Two battery packs ride side by side in a pallet shuttle, and this part keeps them from sliding on its steel floor. Datum: the point on the floor midway between the packs, x across the shuttle, y along the lane, in mm.

- Packs: 99 × 316 × 103 high, 7.5 kg each, centred on x ±55. They are lifted straight out by hand.
- Hexagon posts for a hold-down strap stand between the packs at y ±100. They are 10 across flats, with a flat towards each pack. M6 screws come up through the floor into them.
- Sideways push: about 45 N in all, at an assumed 3 m/s² when the wheels lock.
- Neighbours: a bulkhead at x 109.5, cable posts at x −115, and shafts at y ±165 from 26 above the floor upwards.
- Damp and cold, down to −40 °C.
- 200 a year.

Only the packs' feet need holding, as the strap presses them down. A shallow tray of 2 mm galvanised sheet does it, laser-cut as a cross with its four sides bent up. The zinc deals with damp, and 45 N is nothing for a bent flange.

Inside, the tray measures 213 × 320 mm, which leaves the packs 2 mm at their ends and outer sides. Between them is a gap of 11 mm, where the posts stop each pack after 0.5 mm. That is loose enough to lower them in by hand and tight enough to stop them shifting. Outside, it is 217 × 324 mm and passes the bulkhead by 1 mm.

The sides stand 25 mm high. They stop 8 mm short of the corners, so the bends don't run into each other and no corner needs welding.

Two 6.6 mm holes at y = ±100 let the posts' screws clamp the tray to the floor. It needs no fixings of its own.

The model, in OpenSCAD:

```openscad
// Battery tray.

$fn = 96;

CLEAR_6 = 6.6;  // ISO 273 clearance hole for M6
TRAY_T = 2;
TRAY_W = 217;
TRAY_L = 324;
TRAY_H = 25;
STRAP_POSTS = [-100, 100];
TRAY_RELIEF = 8;  // the flanges stop short of the corners

eps = 0.01;

// Upright profile with its two bottom corners rounded.
module trough(width, bottom, top, radius) {
    hull() {
        for (side = [-1, 1])
            translate([side * (width / 2 - radius), bottom + radius])
                circle(radius);
        translate([-width / 2, top - 1])
            square([width, 1]);
    }
}

// Sheet with both sides turned up, bent to an inside radius.
module bent_section(across, radius, thickness) {
    difference() {
        trough(across, 0, TRAY_H, radius + thickness);
        trough(across - 2 * thickness, thickness, TRAY_H + 1, radius);
    }
}

difference() {
    union() {
        rotate([90, 0, 0])
            linear_extrude(TRAY_L - 2 * TRAY_RELIEF, center = true)
                bent_section(TRAY_W, TRAY_T, TRAY_T);
        rotate([90, 0, 90])
            linear_extrude(TRAY_W - 2 * TRAY_RELIEF, center = true)
                bent_section(TRAY_L, TRAY_T, TRAY_T);
    }
    for (y = STRAP_POSTS)
        translate([0, y, -eps])
            cylinder(h = TRAY_T + 2 * eps, d = CLEAR_6);
}
```
